Inside the gland of a solar cable plug, something must turn the nut's push into an even squeeze on a rubber sleeve round the cable. That is this part's job.

Measured rearward from the step in the housing on which it stands, in mm:
- Housing mouth: 11.8 bore, 2.5 deep. Six dogs on the step, 60° apart, 1.2 wide and 0.8 high, reach in to 10.8 diameter.
- Rubber collar, 10.7 diameter, stands 0.4 above the step and must be pressed flush.
- Rubber sleeve: 10.0 outside, back to 9.9, wall 1.5.
- Nut: bore 13.3, then a 35° cone that, with the nut home, runs from 5.3 to 9.6 and narrows to 7.3. It starts 5.3 further back.
- Jackets of 5.0 to 7.0 must be gripped, and released again.
- Thrust 500 N; the nut turns, this part mustn't.
- -40 to +85 °C, V-0; 2,000,000 a year.

Twelve fingers on a closed ring do the squeezing. The ring is 1.6 mm long and 11.6 mm across; it presses on the rubber collar's rim and carries the thrust into the step, at about 500/12 = 42 MPa between the notches. Six notches, with 0.1 mm of play on each side, take the dogs and stop it from turning with the nut.

Slots of 1 mm let the fingertips come in by 12/2π = 1.9 mm, and the cone asks for 1.8. The fingers are 8.3 mm long and 0.8 mm thick at the root, so they strain by about 1.5 × 0.8 × 1.8/8.3² = 3.1 %. PA6 V0 takes that and springs back. The last 0.8 mm of each finger slopes in, which leads it into the cone.

It is injection moulded in one piece. Slots open at the tips, and a bore and outside that narrow toward them, let it draw without slides.

The model, in FreeCAD:

```python
"""Clamping claw. The face that stands on the housing is at x = 0."""

import FreeCAD as App
import Part
from FreeCAD import Vector
from math import radians, tan

LEAST_DRAFT = 0.5
BORE_TAPER = tan(radians(LEAST_DRAFT))
MOUTH_R = 5.9
DOGS, DOG_R, DOG_W, DOG_H, DOG_DRAFT, DOG_PLAY = 6, 5.4, 1.2, 0.8, 3, 0.1
SEAL_BORE_R = 3.5
SEAL_R = 5
FINGERS, SLOT_W, SLOT_ROUND, CLAW_RING, CLAW_L = 12, 1, 0.3, 1.6, 9.9
CLAW_R, KNEE_R, FINGER_RAMP, FINGER_DROP = 5.8, 5.7, 0.8, 0.25


def around(shape, *angles):
    return [shape.rotated(Vector(0, 0, 0), Vector(1, 0, 0), angle) for angle in angles]


def make_drafted_block(x, length, width, z_min, z_max, draft):
    """A block that runs from x towards -X and narrows by the draft angle on all four sides."""
    sections = []
    for depth in (0, length):
        inset = depth * tan(radians(draft))
        y = width / 2 - inset
        low, high = z_min + inset, z_max - inset
        sections.append(Part.makePolygon([
            Vector(x - depth, -y, low),
            Vector(x - depth, y, low),
            Vector(x - depth, y, high),
            Vector(x - depth, -y, high),
            Vector(x - depth, -y, low),
        ]))
    return Part.makeLoft(sections, True, True)


def make_dogs(play=0, inner=DOG_R):
    """The dogs on a face at x = 0, one under every second finger; with play, the notches that take them."""
    dog = make_drafted_block(0, DOG_H, DOG_W + 2 * play, inner, MOUTH_R + 0.2, DOG_DRAFT)
    return around(dog, *[360 / DOGS * k for k in range(DOGS)])


def make_claw_outside():
    knee = CLAW_L - FINGER_RAMP
    body = Part.makeCone(CLAW_R, KNEE_R, knee, Vector(0, 0, 0), Vector(-1, 0, 0))
    ramp = Part.makeCone(KNEE_R, KNEE_R - FINGER_DROP, FINGER_RAMP, Vector(-knee, 0, 0), Vector(-1, 0, 0))
    return body.fuse(ramp)


def make_claw_room():
    """The bore, and the notches for the dogs."""
    bore = Part.makeCone(SEAL_R, SEAL_R - CLAW_L * BORE_TAPER, CLAW_L, Vector(0, 0, 0), Vector(-1, 0, 0))
    return bore.fuse(make_dogs(DOG_PLAY, SEAL_BORE_R))


slot = make_drafted_block(-CLAW_RING, CLAW_L, SLOT_W, SEAL_R / 2, SEAL_R * 3 / 2, -LEAST_DRAFT)
slot = slot.makeFillet(SLOT_ROUND, [
    e for e in slot.Edges
    if abs(e.CenterOfMass.x + CLAW_RING) < 1e-3 and abs(e.CenterOfMass.y) > SLOT_W / 4
])

claw = make_claw_outside().cut(make_claw_room())
claw = claw.cut(around(slot, *[360 / FINGERS * (k + 0.5) for k in range(FINGERS)]))

result = claw
Part.show(result)
```
